A gripper on its round base plate must go onto a robot's standard tool face. Design the piece that bolts to the robot first. Z = 0 is the tool face, plus toward the gripper.
- Robot: pilot 63 mm across, standing 4.5 mm above a rim of 84 mm; four M6 threads, 9 mm deep, on a 50 mm circle at 45°; a 6 mm pin at 0° on it, standing 6 mm out.
- Base plate: 84 mm across, with a 30 mm spigot 2 mm long. Four M4 screws at radius 35 mm, at 60°, 120°, 240° and 300°, enter by 5 mm.
- Two M5 screw heads, 8.5 mm across at X ±9, stand 5 mm out of that spigot toward the robot.
- Keep it short: every millimetre adds to the wrist's load, 5 kg in all.
- Splashes; 200 pieces a year.

Length is what matters, so the piece is a disc only 9 mm thick over the tool face, turned from 6061-T6 and anodised.

The M6 heads sit in counterbores 6.5 mm deep, 0.5 mm below the face, with 2.5 mm of metal under them. An M6 x 10 screw then enters the robot's thread by 7.5 mm of its 9. The base plate's M4 threads would be cramped in 9 mm, but at radius 35 mm they lie outside the 63 mm pilot. There a skirt reaches 4 mm back round the pilot, so the disc is 13 mm thick and the threads can be blind, 8 mm deep.

The skirt's bore is 63.1 mm and centres the piece on the pilot. It stops 0.5 mm short of the rim, so the disc seats on the tool face alone. A 30 mm bore through the middle takes the base plate's spigot and gives the two M5 heads room. The pin hole is reamed to 6.05 mm.

CAD program (FreeCAD, mm):

```python
"""Hand adapter. The robot's tool face, Z = 0 in the brief, lies at z = 175 here; plus still points toward the gripper."""

import math
import FreeCAD as App
import Part
from FreeCAD import Vector

FLANGE_Z = 175
SLIP = 0.05
LEAD_IN = 0.5
FLANGE_R = 42
ISO_PILOT = 63
ISO_STEP = 4.5
ISO_CIRCLE = 50
ADAPTER_END = 184
ADAPTER_SINK = 6.5
THREAD_PITCH = {2: 0.4, 2.5: 0.45, 3: 0.5, 4: 0.7, 5: 0.8, 6: 1, 8: 1.25}
CLEARANCE = {2: 2.4, 2.5: 2.9, 3: 3.4, 4: 4.5, 5: 5.5, 6: 6.6, 8: 9}


def polar(r, angle):
    return r * math.cos(math.radians(angle)), r * math.sin(math.radians(angle))


def circle(r, count, z=0, start=0):
    return [Vector(*polar(r, start + 360 * k / count), z) for k in range(count)]


def drill(piece, *patterns):
    """Cuts hole patterns into the part that is being built."""
    for kind, d, depth, places in patterns:
        for p in places:
            bottom = p - Vector(0, 0, depth)
            piece = piece.cut(Part.makeCylinder(d / 2, depth + 0.3, bottom))
            if kind == "blind tap":
                pitch = THREAD_PITCH[d]
                piece = piece.cut(Part.makeCylinder((d - pitch) / 2, 3 * pitch, bottom, Vector(0, 0, -1)))
    return piece


def chamfered(profile):
    """The points of a turned profile, whose corners are (r, z) or (r, z, chamfer)."""
    points = []
    for before, corner, after in zip(profile[-1:] + profile, profile, profile[1:] + profile[:1]):
        if len(corner) == 2:
            points.append(corner)
        else:
            points += [tuple(c + (n - c) * corner[2] / math.dist(corner[:2], near[:2]) for c, n in zip(corner[:2], near)) for near in (before, after)]
    return points


def turned(profile):
    points = [Vector(r, 0, z) for r, z in chamfered(profile)]
    face = Part.Face(Part.makePolygon(points + points[:1]))
    return face.revolve(Vector(0, 0, 0), Vector(0, 0, 1), 360)


def hand_adapter_profile():
    step = FLANGE_Z - ISO_STEP + 0.5
    return [(15, ADAPTER_END), (FLANGE_R, ADAPTER_END), (FLANGE_R, step, 1), (ISO_PILOT / 2 + SLIP, step, LEAD_IN), (ISO_PILOT / 2 + SLIP, FLANGE_Z), (15, FLANGE_Z)]


def hand_plate_screws(z):
    return [Vector(*polar(35, angle), z) for angle in (60, 120, 240, 300)]


def hand_adapter_holes():
    screws, thick = circle(ISO_CIRCLE / 2, 4, ADAPTER_END, 45), ADAPTER_END - FLANGE_Z
    return [("drill", CLEARANCE[6], thick, screws), ("flat", 10.5, ADAPTER_SINK, screws), ("ream", 6.05, thick, circle(ISO_CIRCLE / 2, 1, ADAPTER_END)),
            ("blind tap", 4, 8, hand_plate_screws(ADAPTER_END))]


profile = hand_adapter_profile()
holes = hand_adapter_holes()

result = drill(turned(profile), *holes)
Part.show(result)
```
